We need a support that hangs two swivel casters through openings in a mobile robot's chassis plate. Datum: the plate's top face, midway between the casters, x along the robot.

- Casters: swivel axes at y = ±80. Each has a 60 mm square plate with four M6 threads on a 46 mm square, its mounting face 42 mm above the datum. The wheels sweep 41 mm about each axis, and touch the floor 12 mm off it.
- Chassis: M8 threads at x = -9, y = ±150.
- Beyond y = ±120, neighbours leave room only from x = -27 to +7, and only within 262.5 mm of the robot's middle, which lies at x = -205, y = 0.
- Small brackets stand on top, held by M4 screws at x = ±24, y = ±9.
- At one end of the robot the battery is drawn out across the top, so no caster screw may stand proud.

Worst load is 500 N upward on one caster alone. Indoor use, 2,000 a year.

The casters hang 42 mm above the plate and the screws lie outside them, so the shape is a hat: a top, two legs and two feet. I laser-cut it from 6 mm S235 and bend it, which needs no special tooling.

The top is 64 mm wide to cover the 60 mm caster plates. The legs stand at y = ±128, outside the wheels' sweep, and narrow to 26 mm about x = -9 to pass between the neighbours. The feet end in a half-round, which stays 2.7 mm inside the 262.5 mm circle; square corners would cross it.

The wheel bears 12 mm off its swivel axis, so turned inward it puts the 500 N at y = 68. As a beam on its two screws, the bridge then has 137 N at the far foot. At the inner row of caster holes that makes 137 x 207 = 28 N m. Taking off the full countersinks leaves 37 mm of width, so 127 MPa; S235 yields at 235. Turned outward, the wheel puts 403 N on the near foot. In the legs, 403 N x 22 mm gives 57 MPa; where the top narrows to 26 mm, at y = 113, 403 N x 37 mm gives 96 MPa.

The caster holes are countersunk from above, which keeps the top flush for the battery. The bracket holes are tapped M4 straight into the sheet. Holes are finished in a jig after bending.

CAD program (build123d, mm):

```python
"""Caster bridge. Spans a pair of casters; drawn for the front."""

from build123d import *

CLEAR = {3: 3.4, 4: 4.5, 5: 5.5, 6: 6.6, 8: 9}  # ISO 273 medium
SUNK_HEAD = 2.24  # ISO 10642: head over thread
CHASSIS_Z = 16
CHASSIS_T = 12
FLOOR_Z = CHASSIS_Z + CHASSIS_T
HEAVY_T = 6
HEAVY_R = 8
CASTER_Y = 80
CASTER_Z = 70
CASTER_HOLES = 46
BRIDGE_W, BRIDGE_L, BRIDGE_LEG, BRIDGE_TOE, NOSE_HOLES = 64, 226, 128, 163, (48, 18)
BRIDGE_LEG_X, BRIDGE_LEG_W = -9, 26  # the legs pass between the neighbours
BRIDGE_TOP = CASTER_Z + HEAVY_T


def four(size, x=0, y=0):
    """The corners of a rectangle about x, y."""
    return [(x + i * size[0] / 2, y + j * size[1] / 2) for i in (1, -1) for j in (1, -1)]


BOTH = (1, -1)
BRIDGE_CASTER_HOLES = [p for s in BOTH for p in four((CASTER_HOLES, CASTER_HOLES), 0, s * CASTER_Y)]
BRIDGE_HOLES = [(BRIDGE_LEG_X, s * (BRIDGE_TOE - BRIDGE_LEG_W / 2)) for s in BOTH]


def folded(line, thickness, radius, plane):
    """The section of a sheet that is bent along its middle line, with that inside radius."""
    points = [Vector(*p) for p in line]
    ways = [(b - a).normalized() for a, b in zip(points, points[1:])]
    lefts = [Vector(-w.Y, w.X) for w in ways]
    mitres = [lefts[0], *((a + b) / (1 + a.dot(b)) for a, b in zip(lefts, lefts[1:])), lefts[-1]]
    faces = {s: [p + m * (s * thickness / 2) for p, m in zip(points, mitres)] for s in BOTH}
    with BuildSketch() as section:
        Polygon(*faces[-1], *faces[1][::-1], align=None)
        for k, (a, b) in enumerate(zip(ways, ways[1:]), 1):
            for s in BOTH:
                inside = s * a.cross(b).Z > 0
                fillet(section.vertices().sort_by_distance(faces[s][k])[0], radius if inside else radius + thickness)
    return plane * section.sketch


def hat(leg, toe, height, thickness):
    """The middle line of a hat section that stands on z = 0."""
    low, high = thickness / 2, height - thickness / 2
    return [(-toe, low), (-leg, low), (-leg, high), (leg, high), (leg, low), (toe, low)]


BRIDGE_FOLD = (hat(BRIDGE_LEG, BRIDGE_TOE, BRIDGE_TOP - FLOOR_Z, HEAVY_T), HEAVY_T, HEAVY_R, Plane.YZ)

with BuildPart() as bridge:
    extrude(folded(*BRIDGE_FOLD), BRIDGE_W / 2, both=True)
    with BuildSketch() as outline:
        Rectangle(BRIDGE_W, BRIDGE_L)
        with Locations((BRIDGE_LEG_X, 0)):
            SlotOverall(2 * BRIDGE_TOE, BRIDGE_LEG_W, rotation=90)
        fillet(outline.vertices().filter_by(lambda v: abs(v.Y) < BRIDGE_LEG), HEAVY_T / 2)
    extrude(amount=BRIDGE_TOP, mode=Mode.INTERSECT)
    with Locations(*BRIDGE_HOLES):
        Hole(CLEAR[8] / 2)
    with Locations(Plane.XY.offset(BRIDGE_TOP - FLOOR_Z)):
        with Locations(*BRIDGE_CASTER_HOLES):
            CounterSinkHole(CLEAR[6] / 2, SUNK_HEAD * 6 / 2, counter_sink_angle=90)
        with Locations(*four(NOSE_HOLES)):
            Hole(4 / 2)

result = bridge.part
```
